- Seals the lid of a servo motor's connector box against coolant, to IP65.
- Lies in a rebate around the box's opening. Datum: the middle of the opening.
- Rebate: 81 × 51 mm outside, corners cut back by 8.5 mm, 1.6 mm deep.
- Opening inside it: 74.6 × 44.6 mm, corners cut back by 7 mm.
- The flat lid comes down metal to metal on the rim, drawn by four M4 screws at 78 × 47 mm, outside the rebate.
- About 100 °C in steady use, 147 °C at worst.
- The lid is opened for service and closed again.
- 10,000 a year.

Liquid sealant would have to be scraped off at each service, so this is a loose ring. It is flat, which lets a steel-rule die cut it from FKM sheet with no mould. FKM is chosen for the 147 °C; nitrile would harden.

The lid stops on metal, so the rebate's depth sets the squeeze. Sheet of 2 mm in a 1.6 mm rebate is pressed by 20%, whatever the screws' torque.

The outside is 80.6 × 50.6 mm, 0.2 mm clear of the rebate all round, so it drops in without buckling. The window is 74.2 × 44.2 mm, which leaves a strip 3.2 mm wide. Rubber keeps its volume, and the squeezed strip has to widen; it does so mostly inward, over the opening's edge. The corners follow the rebate's cuts, inside the screws, so no screw hole needs a seal.

The part in FreeCAD (millimetres):

```python
"""Plate gasket."""

import math

import FreeCAD as App
import Part
from FreeCAD import Vector

POCKET, REBATE = (74.6, 44.6, 7), (81, 51, 8.5)  # length, width and corner cut
GASKET_T = 2


def outline(points):
    """A closed outline through corners (u, v, radius), rounded at each corner."""
    corners = [Vector(u, v, 0) for u, v, radius in points]
    arcs = []
    for i, (u, v, radius) in enumerate(points):
        corner = corners[i]
        back = (corners[i - 1] - corner).normalize()
        ahead = (corners[(i + 1) % len(corners)] - corner).normalize()
        half_angle = back.getAngle(ahead) / 2
        setback = radius / math.tan(half_angle)
        middle = (back + ahead).normalize() * (radius / math.sin(half_angle) - radius)
        arcs.append((corner + back * setback, corner + middle, corner + ahead * setback))

    edges = []
    for i, (start, middle, end) in enumerate(arcs):
        edges.append(Part.LineSegment(arcs[i - 1][2], start).toShape())
        edges.append(Part.Arc(start, middle, end).toShape())
    return Part.Face(Part.Wire(edges))


def octagon(length, width, cut, radius=3):
    """The corners of a rectangle that is cut back round the plate's screws."""
    x, y = length / 2, width / 2
    quarter = [(x, y - cut), (x - cut, y)]
    half = quarter + [(-u, v) for u, v in reversed(quarter)]
    return [(u, v, radius) for u, v in half + [(-u, -v) for u, v in half]]


GASKET_OUTLINE = octagon(REBATE[0] - 0.4, REBATE[1] - 0.4, REBATE[2], 4)
GASKET_WINDOW = octagon(POCKET[0] - 0.4, POCKET[1] - 0.4, POCKET[2])

gasket = outline(GASKET_OUTLINE).extrude(Vector(0, 0, GASKET_T))
gasket = gasket.cut(outline(GASKET_WINDOW).extrude(Vector(0, 0, GASKET_T)))

result = gasket
Part.show(result)
```
